A spring-loaded 6 mm ceramic ball keeps a dispenser's spout from dribbling. This part is the seat it closes on, and it must come out for cleaning.

Measure from the end face of the valve body's spigot, positive into the body.

- Body, in PFA: 8.0 mm bore, straight for 4.5 mm. The end face is 11.0 mm across, with two opposite notches for a tool, 4 mm wide and 0.8 mm deep.
- Ball: centre at +5.5 mm when shut, pressed on by 0.14 N.
- Pump block: the spigot sits in an 11.5 mm port whose drill-pointed floor starts at -1.5 mm. A 4 mm passage feeds it.

The valve must stay shut at 49 mbar and open at about 100 mbar. Nothing may leak round the seat. Delivery pressure reaches 0.5 bar. It meets water, ethanol, acetone and 121 °C steam. Make 8,000 a year.

The seat's cone sets the opening pressure. On a 90° cone a 6 mm ball touches at 6 × cos 45° = 4.24 mm, an area of 14.1 mm². The spring's 0.14 N then opens it at 0.14/14.1 = 0.0099 N/mm², or 99 mbar. A 60° cone would touch at 5.2 mm and open at 66 mbar, close to the 49 mbar it must hold.

PFA is moulded to shape, resists the solvents and the steam, and expands with the PFA body.

The barrel is 8.2 mm across in the 8.0 mm bore. This 0.2 mm of interference seals all round over 2.7 mm, beyond the notches, and the last millimetre narrows to 7.6 mm to start the fit. The 4 mm bore carries on the block's passage.

An 11.2 mm flange, 1.5 mm thick, stops against the spigot's end and so places the ball. It leaves only 0.1 mm to the port's floor, so the seat cannot back out in use. The flange also covers the two notches, which gives the tool an edge to lift.

CAD program (CadQuery, mm):

```python
"""Outlet seat. Its origin lies in the flange's outer face, at -1.5 mm from the spigot's end face; z points into the body."""

import cadquery as cq

PLAY = 0.4  # on the diameter, between mouldings
GRIP = 0.2  # interference of push fits that seal
BORE_D = 4
CHAMBER_D = 8
SEAT_MOUTH = 6.5
SEAT_FLANGE_D, SEAT_FLANGE, SEAT_L = 11.2, 1.5, 6

# half section, x is the radius and y the height
result = (
    cq.Workplane("XZ")
    .polyline(
        [
            (BORE_D / 2, 0),
            (SEAT_FLANGE_D / 2, 0),
            (SEAT_FLANGE_D / 2, SEAT_FLANGE),
            ((CHAMBER_D + GRIP) / 2, SEAT_FLANGE),
            ((CHAMBER_D + GRIP) / 2, SEAT_L - 1),
            ((CHAMBER_D - PLAY) / 2, SEAT_L),
            (SEAT_MOUTH / 2, SEAT_L),
            (BORE_D / 2, SEAT_L - (SEAT_MOUTH - BORE_D) / 2),
        ]
    )
    .close()
    .revolve(360, (0, 0, 0), (0, 1, 0))
)
```
